Three equal holders stand round a turning shaft, 55° apart, on a flat deck. Each carries a threaded M8 x 1 inductive sensor pointing at the shaft, 7.5 mm above the deck. The sensor's tip has to be set between 19 and 22 mm from the shaft's axis and then locked, with the holder already bolted down. Lobes on the shaft sweep a radius of 20.5 mm at the two outer holders, and of only 18.2 mm at the middle one, whose sensor is set further in. The deck has two M2.5 threads for each holder, 26 mm out from the axis and 6.5 mm to either side of the sensor's line. A flange turns 15 mm above the deck, and the sensor's cable coupling needs the space beyond 55 mm from the axis. Vibration is moderate and it may get wet. That makes 3,600 a year.

The sensor's own thread does the adjusting: one turn moves the tip 1 mm. The holder is a milled 6061 block, 20 mm wide and 13.5 mm high, from 21.7 to 38 mm out. It therefore clears the lobes by 1.2 mm and the flange by 1.5 mm.

To lock the sensor without a nut, I slit off the outer 3 mm as a tab, joined to the block by a neck 3 mm wide on one side. The M8 thread runs through both. An M2.5 screw on the other side pulls the tab in, so the two lengths of thread jam on the barrel. It is reached from outside, along the sensor.

The mounting screws must not pinch the sensor as well. A second slit, 1.5 mm high, opens the thread on one side, and the screw there has its head sunk to 8 mm, below that slit. The other head sits at 10 mm. Both bear on solid metal, so the sensor still turns after the bracket is tight.

The part in CadQuery (millimetres):

```python
"""Sensor bracket."""

import math
import cadquery as cq

SENSOR_Z = 7.5
BARREL_D = 8
BRACKET_IN, BRACKET_OUT, BRACKET_W, BRACKET_H = 21.7, 38, 20, 13.5
TAB_T, TAB_SLIT, TAB_HINGE = 3, 1.3, (-8.5, -5.5)  # the slit tab jams the sensor's thread
JAW_Y, JAW_Z, JAW_SLIT, BRACKET_SCREW_X, BRACKET_SCREW_Y, TAB_SCREW_Z = 3.3, 8, 1.5, 26, 6.5, 3.3
BRACKET_SEATS = (10, JAW_Z)  # both screw heads bear on solid metal and leave the sensor free to be set
SIDES = (-1, 1)
COARSE = {2.5: 0.45, 3: 0.5, 4: 0.7, 5: 0.8}
CLEAR = {2.5: 2.9, 3: 3.4, 4: 4.5, 5: 5.5}
COUNTERBORE = {2.5: 4.9, 3: 6, 4: 7.5}
POINT = math.tan(math.radians(20)) / 2  # length of a 140 degree drill point, in diameters


def tapped(at, size, length, depth):
    """The room of a tapped hole that goes along -x."""
    d = size - COARSE[size]
    return (
        cq.Workplane("XY", origin=at)
        .polyline([(0, 0), (0, size / 2), (-length, size / 2), (-length, d / 2), (-depth, d / 2), (-depth - POINT * d, 0)])
        .close()
        .revolve(360, (0, 0, 0), (1, 0, 0))
    )


TAB_X = BRACKET_OUT - TAB_T

bracket = cq.Workplane("XY", origin=(BRACKET_IN, 0, 0)).box(
    BRACKET_OUT - BRACKET_IN, BRACKET_W, BRACKET_H, centered=(False, True, False)
)

# the slit behind the tab, on both sides of its hinge
for y, side in zip(TAB_HINGE, SIDES):
    slit = cq.Workplane("XY", origin=(TAB_X - TAB_SLIT / 2, y + side * BRACKET_W / 2, 0))
    bracket = bracket.cut(slit.rect(TAB_SLIT, BRACKET_W).extrude(BRACKET_H))

# the slit between the jaws
bracket = bracket.cut(
    cq.Workplane("XY", origin=(TAB_X - TAB_SLIT / 2 - BRACKET_W, JAW_Y, JAW_Z))
    .box(BRACKET_W, BRACKET_W, JAW_SLIT, centered=False)
)

# the sensor's thread and the tab's screw
bracket = (
    bracket.faces(">X").workplane(origin=(BRACKET_OUT, 0, SENSOR_Z))
    .hole(BARREL_D)
    .faces(">X").workplane(origin=(BRACKET_OUT, BRACKET_SCREW_Y, TAB_SCREW_Z))
    .hole(CLEAR[2.5], TAB_T + 0.2)
    .cut(tapped((BRACKET_OUT, BRACKET_SCREW_Y, TAB_SCREW_Z), 2.5, 8.7, 9.4))
)

# the bracket's screws
for s, z in zip(SIDES, BRACKET_SEATS):
    bracket = (
        bracket.faces(">Z").workplane(origin=(BRACKET_SCREW_X, s * BRACKET_SCREW_Y, BRACKET_H))
        .cboreHole(CLEAR[2.5], COUNTERBORE[2.5], BRACKET_H - z)
    )

result = bracket
```
